Behind a mitre saw's turntable, this upright arm tilts 48° each way and holds the two 25 mm rails on which the cutting head slides. Measured from the tilt axis at the turntable's hub face (x forward, y right, z up), it turns on a 10 mm shoulder screw against a face 90 mm across, and an 8 mm clamp rod parallel to the axis passes through it at y 20, z −20 and squeezes it to the hub with 2.5 kN; the rails run forward at y −68, z 254 and 189, free from x −75 and −53, one 8 mm pin slides along x at y −28, z 14, another across at x −65, z 221, and a 40 mm dust port leaves rearward at z 77, joined by a 24 mm hose from the upper right. A 20 N side push on the handle, 600 mm forward, must hardly move the blade; 20,000 a year.

The side push twists the arm with 20 × 0.6 = 12 N m. A closed box would resist that best, but it needs a loose core. I die cast the arm in aluminium A380 with 3 mm walls (2.1 mm in the outer skin around the rail sockets), open at the rear so that the main core draws straight out. An open shell twists easily, so ribs run right to its rear edge and tie the hub to the rail sockets.

Each rail is pressed 34 mm deep into a socket bored to 24.95 mm. The pivot and both sockets are cut in one setting, which keeps the rails parallel to the tilt axis.

The wall at the hub is 6 mm thick, because the clamp rod squeezes it. The rod passes through a curved slot centred on the pivot, and the slot's ends stop the tilt at 48°, so no separate stop is needed. Deep bosses guide both sliding pins. The dust port passes through a round hole above the hub.

The part in FreeCAD (millimetres):

```python
"""Arm."""

import math
import FreeCAD as App
import Part
from FreeCAD import Vector

DRAFT, WALL = 1, 3
BEVEL = 48
TABLE_Z = 90
GRIP_Z = 60
KNOB_MODULE, KNOB_TEETH, GEAR_RISE = 1.5, 15, 10  # the bevel knob's gear pair
BEVEL_ROD = (math.sqrt((KNOB_MODULE * KNOB_TEETH) ** 2 - GEAR_RISE ** 2), GRIP_Z + GEAR_RISE)
HUB_R = 45
HUB_WALL = 6
INDEX_AT = (-28, 14)
PIN_D = 8
BEVEL_POINTER = 138  # degrees from +y about the bevel axis
RAIL_Y = -68
RAIL_Z = (254, 189)
RAIL_D = 25
SLIDE_PIN, PORT_Z, PORT_D = (-65, 221), 77, (35, 40)
HOSE_X, HOSE_LEAN, HOSE_D = -19, 50, 24
PITCH = {3: 0.5, 4: 0.7, 5: 0.8, 6: 1, 8: 1.25}
FRAMES = {
    "XY": App.Rotation(),
    "YZ": App.Rotation(Vector(1, 1, 1), 120),
    "XZ": App.Rotation(Vector(1, 0, 0), 90),
}


def polar(r, angle, centre=(0, 0)):
    return centre[0] + r * math.cos(math.radians(angle)), centre[1] + r * math.sin(math.radians(angle))


def rect(x0, y0, x1, y1):
    return [(x0, y0), (x1, y0), (x1, y1), (x0, y1)]


def bar(a, b, width):
    angle = math.degrees(math.atan2(b[1] - a[1], b[0] - a[0]))
    return [polar(s * width / 2, angle + 90, p) for p, s in ((a, -1), (b, -1), (b, 1), (a, 1))]


def corners(points):
    """Each corner of an outline, with the way in, the way out and the angle turned."""
    spots = [Vector(p[0], p[1], 0) for p in points]
    for i, p in enumerate(spots):
        a, b = (p - spots[i - 1]).normalize(), (spots[(i + 1) % len(spots)] - p).normalize()
        yield p, a, b, math.atan2(a.cross(b).z, a.dot(b))


def rounded(points, r):
    """Anticlockwise, with a radius that fits at each corner. One point is a circle, two are a slot."""
    points = [(*p[:2], p[2] if len(p) > 2 else r) for p in points]
    if len(points) < 3:
        return points
    if sum(c[3] for c in corners(points)) < 0:
        points.reverse()
    reach = [p[2] * abs(math.tan(c[3] / 2)) for p, c in zip(points, corners(points))]
    room = [0.96 * math.dist(points[i - 1][:2], p[:2]) / (reach[i - 1] + reach[i] + 1e-9) for i, p in enumerate(points)]
    return [(x, y, r * min(1, room[i], room[(i + 1) % len(room)])) for i, (x, y, r) in enumerate(points)]


def inset(points, by, least=0.1):
    if len(points) < 3:
        return [(x, y, r - by) for x, y, r in points]
    moved = [(p + Vector(-a.y - b.y, a.x + b.x, 0) * (by / (1 + a.dot(b))), turn) for p, a, b, turn in corners(points)]
    return [(p.x, p.y, q[2] and max(q[2] - by * math.copysign(1, turn), least)) for (p, turn), q in zip(moved, points)]


def contour(points):
    if len(points) == 1:
        x, y, r = points[0]
        return Part.Wire([Part.makeCircle(r, Vector(x, y, 0), Vector(0, 0, 1))])
    if len(points) == 2:
        (*a, ra), (*b, rb) = points
        way, open_ = math.degrees(math.atan2(b[1] - a[1], b[0] - a[0])), math.degrees(math.acos((ra - rb) / math.dist(a, b)))
        bends = [
            [Vector(*polar(ra, way + t, a), 0) for t in (open_, 180, -open_)],
            [Vector(*polar(rb, way + t, b), 0) for t in (-open_, 0, open_)],
        ]
    else:
        bends = []
        for (p, a, b, turn), (_, _, r) in zip(corners(points), points):
            reach, bulge = r * abs(math.tan(turn / 2)), r / math.cos(turn / 2) - r
            bends.append([p - a * reach, p + (b - a).normalize() * bulge, p + b * reach] if r else [p])
    edges = []
    for before, bend in zip(bends[-1:] + bends, bends):
        edges.append(Part.LineSegment(before[-1], bend[0]).toShape())
        if len(bend) == 3:
            edges.append(Part.Arc(*bend).toShape())
    return Part.Wire(edges)


def prism(points, z0, z1, r=2, edge=0, draft=DRAFT, wall=0, on="XY"):
    """An outline raised from z0 to z1, narrowing by its draft, its far edge rounded; with wall, the room inside it."""
    z1 -= math.copysign(1, z1 - z0) * wall
    lean = abs(z1 - z0) * math.tan(math.radians(draft))
    foot = rounded(points, r)
    if wall:
        foot = inset(foot, wall, abs(lean) + 0.8)
    sections = [
        contour(foot).translated(Vector(0, 0, z0)),
        contour(inset(foot, lean)).translated(Vector(0, 0, z1)),
    ]
    body = Part.makeLoft(sections, True, True)
    if edge:
        body = body.makeFillet(edge, [e for e in body.Edges if abs(e.CenterOfMass.z - z1) < 1e-4])
    body.Placement = App.Placement(Vector(0, 0, 0), FRAMES[on])
    return body


def drill(body, holes):
    """Threads are drawn at their major diameter, above the tapping drill's hole."""
    for at, along, d, depth, kind in holes:
        pitch = PITCH[d] if kind == "thread" else 0
        depth += 2 * pitch
        r, deep = (d - pitch) / 2, depth + 2 * pitch
        section = [(0, -0.5), (d / 2, -0.5), (d / 2, depth), *([(r, depth), (r, deep)] if pitch else []), (0, deep + 0.6 * r)]
        outline = Part.makePolygon([Vector(x, 0, z) for x, z in section + section[:1]])
        cutter = Part.Face(outline).revolve(Vector(0, 0, 0), Vector(0, 0, 1), 360)
        cutter.Placement = App.Placement(Vector(at), App.Rotation(Vector(0, 0, 1), Vector(along)))
        body = body.cut(cutter)
    return body


CLAMP_REACH = math.hypot(BEVEL_ROD[0], BEVEL_ROD[1] - TABLE_Z)
CLAMP_ANGLE = math.degrees(math.atan2(BEVEL_ROD[1] - TABLE_Z, BEVEL_ROD[0]))
ARM_BACK = -125
ARM_COLUMN = [(-30, 0), (32, 0), (33, 102, 10), (-8, 143, 20), (-47, 158, 10), (-47, RAIL_Z[0]), (-88, RAIL_Z[0]), (-91, 150, 60), (-91, 116, 40), (-30, 40, 20)]
ARM_FRONT = [(0, -70), (0, 44, 0), (-3, 47, 0), (-3, 100, 4), (-53, 148, 6), (-53, 212.5, 1), (-75, 213.5, 1), (-75, 300)]
ARM_REAR = [(-117, 300), (-122, 259, 40), (-121, 200, 100), (-113, 118, 30), (-87, 82, 100), (-63, 22, 40), (-57, -70)]
ARM_FACET = [(-52, -93), (-2, -41), (20, -41), (20, -120), (-52, -120)]
ARM_BOSSES = [(0, 0, HUB_R + 2.2), (RAIL_Y, RAIL_Z[0], 25), (RAIL_Y, RAIL_Z[1], 24.5)]
SOCKET_FACE, PIN_X, LUG_Y = (-75, -53), -14.5, (-92, -72)
DUCT_SCREWS = [(-28, PORT_Z + 14), (-28, PORT_Z - 10)]
HOSE_WAY = Vector(0, math.sin(math.radians(HOSE_LEAN)), math.cos(math.radians(HOSE_LEAN)))
HOSE_IN = Vector(HOSE_X, 0, PORT_Z)
INDEX_BOSS, RAIL_SEAT, RAIL_DEPTH = -30, RAIL_D - 0.05, 34
SIDE_SLOT = (-38, 12, 16)  # its floor, width and length between centres
ARM_RIBS = [(0, 5.2, [(36, 47), (-37, 47), (-28, 108), (23, 116)]), (0, 5.2, [(-28, 108), (-92, 118), (-40, 158), (-28, 108)]),
            (-45, 4.6, [(-92, 160), (-40, 158)]), *((-45, 4.6, [(RAIL_Y - 24, RAIL_Z[1] - rise), (RAIL_Y + 24, RAIL_Z[1] + rise)]) for rise in (-18, 18)),
            (-70, 4, [(-44, 207), (-92, 236), (RAIL_Y, RAIL_Z[0]), (RAIL_Y, RAIL_Z[0] + 27)]), (-70, 4, [(RAIL_Y, RAIL_Z[0]), (-44, 236)])]
ARM_HOLES = {  # at, along, d, depth, kind: drill, ream or thread (through)
    "pivot": [((0, 0, 0), (-1, 0, 0), 10, HUB_WALL + 1, "ream")],
    "index": [((0, *INDEX_AT), (-1, 0, 0), PIN_D, 1 - INDEX_BOSS, "ream")],
    "index screw": [((PIN_X, -44, INDEX_AT[1]), (0, 1, 0), 4, 13, "thread")],
    "slide pin": [((SLIDE_PIN[0], LUG_Y[0] - 1, SLIDE_PIN[1]), (0, 1, 0), PIN_D, 22, "ream")],
    "slide screw": [((SOCKET_FACE[1], LUG_Y[0] + 6, SLIDE_PIN[1]), (-1, 0, 0), 4, 9, "thread")],
    "pointer": [((PIN_X, *polar(HUB_R + 1.5, BEVEL_POINTER)), (0, *polar(-1, BEVEL_POINTER)), 4, 6, "thread")],
    "duct": [((-3, *p), (-1, 0, 0), 4, 8, "thread") for p in DUCT_SCREWS],
    "hose": [(HOSE_IN + HOSE_WAY * 44, HOSE_WAY * -1, HOSE_D + 1, 19, "drill")],
}


def side_profile(points, wall=0):
    """An outline seen from the left, carried right through."""
    return prism(inset(rounded(points, 0), wall) if wall else points, -150, 150, r=0, draft=0, on="XZ")


def arm_body(wall):
    body = prism(ARM_COLUMN, ARM_BACK, 10, r=3, wall=wall, on="YZ")
    for boss, share in zip(ARM_BOSSES, (1, 0.7, 0.7)):
        body = body.fuse(prism([boss], ARM_BACK, 10, wall=wall * share, on="YZ"))
    return (
        body
        .common(side_profile([(-200, -70), *ARM_FRONT, (-200, 300)], wall))
        .cut(prism(inset(rounded(ARM_FACET, 0), -wall), 46, 160, r=0, draft=0))
    )


def arm_core():
    """The room inside the arm, open at the rear."""
    core = (
        arm_body(WALL)
        .cut(prism([(0, 0, HUB_R)], 0, -HUB_WALL, on="YZ"))
        .fuse(prism(rect(LUG_Y[0] + 2.5, 203, LUG_Y[1] - 2, SLIDE_PIN[1] - 6), ARM_BACK, SOCKET_FACE[1] - 3.5, on="YZ"))
        .fuse(prism(rect(LUG_Y[0] + 2.2, 210, LUG_Y[1] - 2.4, SLIDE_PIN[1] + 7), ARM_BACK, SLIDE_PIN[0] - 7, on="YZ"))
        .cut(prism([(*INDEX_AT, 7.5)], 0, INDEX_BOSS, on="YZ"))
        .cut(prism(bar(INDEX_AT, (-HUB_R, INDEX_AT[1]), 8.4), 0, INDEX_BOSS, r=0, on="YZ"))
    )
    for z, face in zip(RAIL_Z, SOCKET_FACE):
        core = core.cut(prism([(RAIL_Y, z, 15.4)], face, face - RAIL_DEPTH - WALL, on="YZ"))
    for p in DUCT_SCREWS:
        core = core.cut(prism([p], 0, -10, r=8.4 / 2, on="YZ"))
    core = core.cut(prism(bar(*(polar(r, BEVEL_POINTER) for r in (HUB_R - 4.5, HUB_R)), 8), 0, PIN_X - 5, r=0, on="YZ"))
    for root, width, path in ARM_RIBS:
        for a, b in zip(path, path[1:]):
            core = core.cut(prism([a, b], root, ARM_BACK, r=width / 2, draft=0.7, on="YZ"))
    return core


def tilt_slot():
    """The slot whose ends stop the tilt."""
    end = BEVEL - 0.4
    section = [(CLAMP_REACH - 4.2, 0), (CLAMP_REACH + 4.2, 0), (CLAMP_REACH + 4.4, -HUB_WALL), (CLAMP_REACH - 4.4, -HUB_WALL)]
    outline = Part.makePolygon([Vector(x, 0, z) for x, z in section + section[:1]])
    slot = Part.Face(outline).revolve(Vector(0, 0, 0), Vector(0, 0, 1), 2 * end)
    start = App.Rotation(Vector(0, 0, 1), CLAMP_ANGLE - end)
    slot.Placement = App.Placement(Vector(0, 0, 0), FRAMES["YZ"].multiply(start))
    for s in (-1, 1):
        slot = slot.fuse(prism([polar(CLAMP_REACH, CLAMP_ANGLE + s * end)], -HUB_WALL, 0, r=9 / 2, draft=2, on="YZ"))
    return slot


def make_arm():
    lug = prism(rect(LUG_Y[0] - 0.7, 200, LUG_Y[1] + 1, SLIDE_PIN[1] + 9.5), ARM_BACK, SOCKET_FACE[1] - 0.5, r=3, edge=2, on="YZ")
    behind_arm = side_profile([*ARM_REAR, (-56, -200), (-300, -200), (-300, 400), (-116, 400)])
    slide_pin_core = prism([(*SLIDE_PIN, 4.3)], 150, -LUG_Y[1] - 2, draft=0.7, on="XZ")
    arm = (
        arm_body(0)
        .fuse(lug)
        .cut(behind_arm)
        .cut(slide_pin_core)
        .cut(arm_core())
        .cut(tilt_slot())
        .cut(prism([(0, PORT_Z, PORT_D[1] / 2 + 0.8)], -3 - WALL - 0.5, -2, on="YZ"))
    )
    for z, face in zip(RAIL_Z, SOCKET_FACE):
        arm = arm.cut(prism([(RAIL_Y, z, RAIL_SEAT / 2)], face, face - RAIL_DEPTH, draft=0, on="YZ"))
    floor, width, length = SIDE_SLOT
    arm = arm.cut(prism([(PIN_X, INDEX_AT[1] + s * length / 2) for s in (-1, 1)], -floor, 50, r=width / 2, draft=0, on="XZ"))
    return drill(arm, sum(ARM_HOLES.values(), [])).removeSplitter()


result = make_arm()
Part.show(result)
```
